Before a processor's cooling plate is screwed down or freed, a hand-swung wire must tie its corner to the socket so that the plate cannot rock; 80,000 of this hand are needed a year. The datum is the middle of its axle, which lies along y in a groove 1.3 mm wide. A nut stands 8 mm away in x; its top, 7.5 across with the driver's socket in it, is 15.85 above the axle and can rise to 18. When the wire is locked, a driver needs 8 mm of free radius round the nut's axis. The holder's cheeks are 12.6 across, with detent ribs 13.6 across. Stops let the upper part lean 20° to 52° from upright, over the nut. Locked, a toe must lie under a catch directly below the axle, 7.4 down and out to y = 11.5.

It has to spring over the ribs many times, so it is 1.2 mm stainless spring steel 301, formed on a CNC wire bender. All five bends share a 2.4 radius, which needs one tool.

The bail's legs are 12.2 apart inside. They press on the 12.6 cheeks and must open to 13.6 to pass the ribs, which holds the wire at either stop.

The bail is 22.5 long to its centre line. Its crossbar sweeps at 21.9 inside and clears the raised nut's top edge, 21.5 from the axle. At 52° the bar stands 9 mm beyond the nut's axis, out of the driver's way; at 20° it lies over the nut and blocks the driver until the wire is locked. The legs pass only 6.1 from that axis, but at 52° the whole bail lies below 14.5, under the nut's top, where the driver's body stops.

The lower arm is 7.4 long and set 50° out of line with the bail. It therefore hangs almost straight down when locked, with its toe under the catch.

The model, in CadQuery:

```python
"""Right wire."""

import math

import cadquery as cq

WIRE_D, WIRE_R, BAIL_W, BAIL_H, ARM_L, TOE_Y = 1.2, 2.4, 13.4, 22.5, 7.4, 11.5
BAIL_LEAN = 20
ARM_LEAN = 30


def wire_corners(hand):
    """From the toe that hooks under the socket's catch, along the axle, and round the bail."""
    a, b = math.radians(ARM_LEAN), math.radians(BAIL_LEAN)
    arm = cq.Vector(math.sin(a), 0, -math.cos(a)) * ARM_L
    bail = cq.Vector(math.sin(b), 0, math.cos(b))
    axle = cq.Vector(0, 0, 0)
    rows = [
        (arm, TOE_Y),
        (arm, BAIL_W / 2),
        (axle, BAIL_W / 2),
        (axle, -BAIL_W / 2),
        (bail * BAIL_H, -BAIL_W / 2),
        (bail * BAIL_H, BAIL_W / 2),
        (bail * (WIRE_D / 2), BAIL_W / 2),
    ]
    return [p + cq.Vector(0, hand * y, 0) for p, y in rows]


hand = 1

corners = wire_corners(hand)
path = cq.Wire.makePolygon(corners).fillet(WIRE_R)

result = (
    cq.Workplane(cq.Plane(origin=corners[0], xDir=(1, 0, 0), normal=(0, 1, 0)))
    .circle(WIRE_D / 2)
    .sweep(path)
)
```
